Please design the rail that closes one side of a delivery robot's lower frame and holds the foot of the side skirt. We need 60 a year, two per robot.

Measure along the robot from the rearmost skirt screw. The screws sit at 0, 121, 242, 363 and 484 mm, all at one height. Two mild steel cross members, 38.1 mm square, butt against the rail's inner face and are welded there, centred at 29 and 449 mm and at the height of the screws. From their ends to the skirt's inner face there are 39.1 mm.

The skirt moves a little with the sprung body, so it is held by M5 rubber well nuts. Each needs a 9.5 mm hole, 14 mm of depth, and 1 mm for its flange outside. The worst load is a 300 N knock at one screw. Expect road splash.

The rail has to bridge 420 mm between the cross members and fill 38.1 mm of width, once the nut flanges have their 1 mm. Square box section of 38.1 does that as bought, and its flat side welds straight to the cross members. It is mild steel S235, to match the cross members.

A wall of 1.6 mm is enough: 300 N in the middle gives 300 x 420 / 4 = 31.5 N m, or about 14 MPa at a drilled section. The hollow also takes the 14 mm well nuts.

The rail is sawn to 502 mm, which puts the end screws 9 mm from the ends and leaves 4.25 mm of metal beyond their holes. The five 9.5 mm holes go through the outer wall only. They lie on the centreline, so the same rail, turned over, fits the other side. It is powder coated after welding. Powder hardly reaches the hollow, and both ends are open to the splash, so with powder alone the rail would rust from inside. After coating, cavity wax is therefore sprayed in through both ends, along the whole hollow. It is a kind that doesn't swell the rubber of the well nuts. It dries, and the five holes are wiped clean, before the nuts go in, so that they grip and don't turn with their screws.

CAD program (CadQuery, mm):

```python
"""Lower rail, as it lies on the robot's left side.

x runs rearward, and the rearmost skirt screw is at x = -241, so the brief's distances run from there toward -x.
y = 0 and z = 0 are the middle of the section; the drilled outer wall faces -y.
"""

import cadquery as cq

TUBE = 38.1
LIGHT_BOX = (TUBE, 1.6, 3)
WELL_NUT = (9.5, 14)
RAIL_SCREWS = [-725 + 121 * k for k in range(5)]
LOW_ENDS = (RAIL_SCREWS[0] - 9, RAIL_SCREWS[-1] + 9)


def box_tube(start, end, section):
    """Box section along X."""
    w, wall, r = section
    plane = cq.Workplane("YZ", origin=(start, 0, 0))
    outside = plane.rect(w, TUBE).extrude(end - start).edges("|X").fillet(r)
    inside = plane.rect(w - 2 * wall, TUBE - 2 * wall).extrude(end - start).edges("|X").fillet(r - wall)
    return outside.cut(inside)


result = (
    box_tube(*LOW_ENDS, LIGHT_BOX)  # cavity wax goes in through its open ends, after coating
    .copyWorkplane(cq.Workplane("XZ"))
    .pushPoints([(x, 0) for x in RAIL_SCREWS])
    .circle(WELL_NUT[0] / 2)
    .cutBlind(TUBE)
)
```
